This part closes the outer end of a knee drive on a wearable robot, holds the motor's stator and leads its heat to the air; 200 are needed a year. Heights are from the rim of the gear housing, which offers a 69 mm bore, 5.5 mm deep, with a 70.6 mm step, 2.1 mm deep, for a 1 mm O-ring, and six M3 threads on a 38 mm radius, two of them level with the axis: a 65 mm bearing reaches from -5.5 to +1.5 mm with a shim of about 0.3 mm on it, the 60 mm stator from 7 to 17 mm with windings to 21.5 mm, and a 32 mm encoder board from 20 to 21 mm on two M2 screws 25 mm apart, level with the axis. An outer cover with a 64.6 mm opening seals on the end face at 25 mm; motor leads and a flat cable leave upward; the bearing brings 254 N radially and the stator 1.4 N m, in rain and sweat.

The stator must run true to the bearing, and its heat must get out. The cap is therefore turned from 7075-T6, with pilot, bearing seat and stator seat cut in one chucking. Milling then adds the screw lobes, the encoder's posts and the openings.

The pilot is 68.97 mm, for a 69 mm bore, and passes the bearing's 254 N to the housing. Above it a 70.4 mm collar keeps the O-ring down in its step. The ring has 0.815 mm of room, so it is squeezed by 18%.

The stator is bonded in a 60.05 mm bore against a shoulder. The bond sees only 1.4 N m / (30 mm × 1,885 mm²) = 0.025 MPa. About 2 mm of metal separates the stator from the 64 mm outside, which passes the cover's opening.

The end wall is 1.5 mm thick, with 6 mm posts behind it for the M2 threads. Their 1.6 mm holes go 3.4 mm into the 4 mm of post and wall. A 118° drill point would take another 0.48 mm and leave only 0.12 mm against the rain, so the holes are drilled short and finished to depth with a flat-ended cutter, which leaves 0.6 mm. A 30 × 6 mm window lets the leads out at the top. A 2 mm hole at the bottom drains condensation.

CAD program (CadQuery, mm):

```python
"""Motor cap, drawn about the knee axis with Y up; the housing's rim, from which the brief gives heights, is at z = 27."""

import math
import cadquery as cq

LEAD = 0.4
SLIP = 0.03
BOND = 0.05
PITCH = {2: 0.4, 2.5: 0.45, 3: 0.5, 4: 0.7, 5: 0.8}
CLEAR = {2: 2.2, 2.5: 2.9, 3: 3.4, 4: 4.5, 5: 5.5}
BIG = (50, 65, 7)
BIG_Z = (2, 21.5)
BIG_SEAT = BIG[1] + 0.02
SHIM_T = 0.3
END_PLAY = 0.03
HOUSING_R = 37
HOUSING_TOP = 27
FLANGE_R = 41.5
SHOULDER_D = 61
PILOT_D = 69
SEAL_D = 70.6
SEAL_LEAD = 0.8
SEAL_TOP = HOUSING_TOP - SEAL_LEAD
SEAL_COLLAR = SEAL_D - 0.2
CAP_SCREW_R = 38
LOBE_R = 3.5
CAP_D, CAP_FOOT, CAP_FLANGE, CAP_FLOOR, DRIVE_T = 64, 21.7, 30.3, 50.5, 52
MOTOR_D = 60
MOTOR_STACK = 10
MOTOR_Z = 34
COIL_ROOM, WINDOW_W, WINDOW_Z, WINDOW_R, WEEP_D = 58, 30, 44.5, 2.2, 2
ENCODER_T = 1
ENCODER_Z = 47
ENCODER_POST = 6
ENCODER_TAP = 2.6
ENCODER_SCREWS = [(-12.5, 0), (12.5, 0)]


def turned(outside, inside):
    """Revolves a piece from its outside and its bore, both given as (diameter, z) from the lower end up."""
    points = [(d / 2, z) for d, z in outside + inside[::-1]]
    return cq.Workplane("XZ").polyline(points).close().revolve(360, (0, 0, 0), (0, 1, 0))


def posts(spots, d, z0, z1):
    return cq.Workplane("XY", origin=(0, 0, z0)).pushPoints(spots).circle(d / 2).extrude(z1 - z0)


def blind_threads(spots, d, mouth, end):
    """Tapped holes, drilled two pitches deeper."""
    return posts(spots, d, mouth, end).union(posts(spots, d - PITCH[d], mouth, end + 2 * PITCH[d]))


def lobed_outline():
    """Housing and cap: a ring with a lobe at each screw."""
    return (
        cq.Workplane("XY")
        .circle(HOUSING_R)
        .extrude(DRIVE_T)
        .polarArray(CAP_SCREW_R, 0, 360, 6)
        .circle(LOBE_R)
        .extrude(DRIVE_T)
        .edges("|Z")
        .filter(lambda e: abs(math.hypot(e.Center().x, e.Center().y) - HOUSING_R) < 0.01)
        .fillet(5.5)
    )


STATOR_TOP, RING_TOP = MOTOR_Z + MOTOR_STACK, BIG_Z[1] + BIG[2]
CAP_SHOULDER = RING_TOP + SHIM_T + END_PLAY
MOTOR_CAP = ([(PILOT_D - SLIP - 0.6, CAP_FOOT), (PILOT_D - SLIP, CAP_FOOT + 1), (PILOT_D - SLIP, SEAL_TOP), (SEAL_COLLAR, SEAL_TOP), (SEAL_COLLAR, HOUSING_TOP), (2 * FLANGE_R + 1, HOUSING_TOP),
              (2 * FLANGE_R + 1, CAP_FLANGE), (CAP_D, CAP_FLANGE), (CAP_D, DRIVE_T - LEAD), (CAP_D - 2 * LEAD, DRIVE_T)],
             [(BIG_SEAT + 2 * LEAD, CAP_FOOT), (BIG_SEAT, CAP_FOOT + LEAD), (BIG_SEAT, CAP_SHOULDER), (SHOULDER_D, CAP_SHOULDER), (MOTOR_D + BOND, CAP_SHOULDER + 1),
              (MOTOR_D + BOND, STATOR_TOP), (COIL_ROOM, STATOR_TOP), (COIL_ROOM, CAP_FLOOR), (0, CAP_FLOOR), (0, DRIVE_T)])


def lead_window():
    """For the motor's leads and the encoder's cable."""
    return (
        cq.Workplane("XY", origin=(0, 0, WINDOW_Z))
        .box(WINDOW_W, CAP_D, CAP_FLOOR - WINDOW_Z, centered=(True, False, False))
        .edges("|Y")
        .fillet(WINDOW_R)
    )


screw_holes = (
    cq.Workplane("XY", origin=(0, 0, HOUSING_TOP))
    .polarArray(CAP_SCREW_R, 0, 360, 6)
    .circle(CLEAR[3] / 2)
    .extrude(CAP_FLANGE - HOUSING_TOP)
)
# condensation weeps out underneath, to the cover's drain
weep = cq.Workplane("XZ").center(0, ENCODER_Z).circle(WEEP_D / 2).extrude(CAP_D)

cap = (
    turned(*MOTOR_CAP)
    .intersect(lobed_outline())
    .cut(screw_holes)
    .cut(lead_window())
    .cut(weep)
    .union(posts(ENCODER_SCREWS, ENCODER_POST, ENCODER_Z + ENCODER_T, CAP_FLOOR))
    .cut(blind_threads(ENCODER_SCREWS, 2, ENCODER_Z, ENCODER_Z + ENCODER_T + ENCODER_TAP))  # drilled short and finished flat: a drill point at full depth would leave 0.12 of the end wall
)

result = cap
```
